A reducer's output carrier ends in six 21 mm posts on radius 45, and this piece, 1,500 a year, closes their free ends and supports the inner ends of two cranks. Depths run from the post face at 0: four posts, 36 degrees either side of 90 and 270 degrees, have M10 threads 16 mm deep, and the two at 90 and 270 take 10 mm dowels; a 115 × 14 mm bearing ring starts at 0 with a 1.6 mm preload spacer behind it, and fixed parts begin at 25. The cranks stand at radius 36, at 0 and 180 degrees, each with a 35 mm taper bearing cup that ends at 12.75 and must be inserted and preloaded from outside after closing; a needle cage on each crank orbits close against 0, out to 18 mm from the crank's axis; a 27.9 mm pinion passes through the middle, and the joint takes 1,030 N m in a stop plus 11.5 kN from the bearing.

The stop puts 1,030 / 0.045 = 23 kN on the posts, so the flange is cast steel like the output half. The casting is turned and milled.

It is 22.5 mm thick, 2.5 mm short of the fixed parts. M10 heads sink 11 mm, so nothing stands out. That leaves 11.5 mm under the heads, and a 25 mm screw enters the post by 13.5 mm. Two tight dowel holes keep the halves in register.

The cup seats run right through. Each cup can therefore be pushed in last, followed by a 1 mm shim and a circlip in a 37 mm groove. The 30 mm centre bore passes the pinion and leaves 2.5 mm beside that groove.

A shoulder 15.6 mm deep backs the preload spacer. Bearing seat, cup seats and dowel holes are finished with the flange screwed to its own carrier, which puts both ends of each crank in line.

The model, in CadQuery:

```python
"""Hold flange."""

import math
import cadquery as cq

EDGE, LEAD = 1, 0.5  # chamfers on outer edges, and on seats and holes
FIT = 0.01  # a k5 seat over the bore of its bearing
SNUG = 0.02  # a hole under the dowel that is pressed into it
RELIEF_W, RELIEF = 2, 0.4  # run-out groove at a ground shoulder
CLEAR = {6: 6.6, 8: 9, 10: 11}
SINK = {6: 11, 10: 18}  # counterbores for ISO 4762 heads
MAIN = (115, 145, 14)
TAPER = (15, 35, 11.75)
WASHER, SHIM, PRELOAD = (16.2, 33, 1), (26, 34.7, 1), (115.4, 125, 1.6)  # shim and spacer are ground in grades of 0.01 to set the preloads
CRANK_CLIP = (1.5, 37, 1.6, 5.4, 3.4, 2.5, 6.8)
ABUTMENT_D = 125
HOLD_T = 22.5
CENTRE_D = 30
POST_R = 45
POST_SPREAD = 36
SCREW_ANGLES = [side + way * POST_SPREAD for side in (90, 270) for way in (-1, 1)]
DOWEL_ANGLES = [90, 270]
CARRIER_SCREW = 10
CARRIER_GRIP = 11.5
DOWEL_D = 10
CUP_SEAT, DOWEL_SEAT = TAPER[1], DOWEL_D + FIT - SNUG
CAGE_RELIEF = 1.5  # a chamfer at each cup seat's inner mouth clears the orbit of the needle cage
MODULE = 1.5
PINION_TEETH = 16
PLANET_TEETH = 32
CRANK_R = MODULE * (PINION_TEETH + PLANET_TEETH) / 2
CUP_DEPTH = WASHER[2] + TAPER[2]


def polar(radius, angle):
    return radius * math.cos(math.radians(angle)), radius * math.sin(math.radians(angle))


HOLD_SHOULDER = MAIN[2] + PRELOAD[2]
CRANK_CLIP_DEPTH = CUP_DEPTH + SHIM[2]
CRANK_GROOVE_FLANK = CRANK_CLIP_DEPTH + CRANK_CLIP[0]  # the flank on which the preload holds the circlip

seat, groove = MAIN[0] + FIT, HOLD_SHOULDER - RELIEF_W
cranks = [(CRANK_R, 0), (-CRANK_R, 0)]

flange = (
    cq.Workplane("XZ")
    .polyline([
        (CENTRE_D / 2, 0),
        (seat / 2, 0),
        (seat / 2, -groove),
        (MAIN[0] / 2 - RELIEF, -groove),
        (MAIN[0] / 2 - RELIEF, -HOLD_SHOULDER),
        (ABUTMENT_D / 2, -HOLD_SHOULDER),
        (ABUTMENT_D / 2, -HOLD_T),
        (CENTRE_D / 2, -HOLD_T),
    ])
    .close()
    .revolve(360, (0, 0), (0, 1))
)
flange = flange.faces("<Z").edges().chamfer(EDGE)
flange = flange.faces(">Z").edges(cq.selectors.RadiusNthSelector(-1)).chamfer(LEAD)

flange = (
    flange.faces("<Z").workplane(origin=(0, 0, -HOLD_T))
    .pushPoints(cranks)
    .cskHole(CUP_SEAT, CUP_SEAT + 2 * LEAD, 90)
    .pushPoints([polar(POST_R, a) for a in SCREW_ANGLES])
    .cboreHole(CLEAR[CARRIER_SCREW], SINK[CARRIER_SCREW], HOLD_T - CARRIER_GRIP)
)
flange = (
    flange.faces(">Z").workplane(origin=(0, 0, 0))
    .pushPoints(cranks)
    .cskHole(CUP_SEAT, CUP_SEAT + 2 * CAGE_RELIEF, 90, CUP_DEPTH)
    .pushPoints([polar(POST_R, a) for a in DOWEL_ANGLES])
    .cskHole(DOWEL_SEAT, DOWEL_SEAT + 2 * LEAD, 90)
)

clip_grooves = (
    cq.Workplane("XY")
    .workplane(offset=-CRANK_GROOVE_FLANK)
    .pushPoints(cranks)
    .circle(CRANK_CLIP[1] / 2)
    .extrude(CRANK_CLIP[2])
)

result = flange.cut(clip_grooves)
```
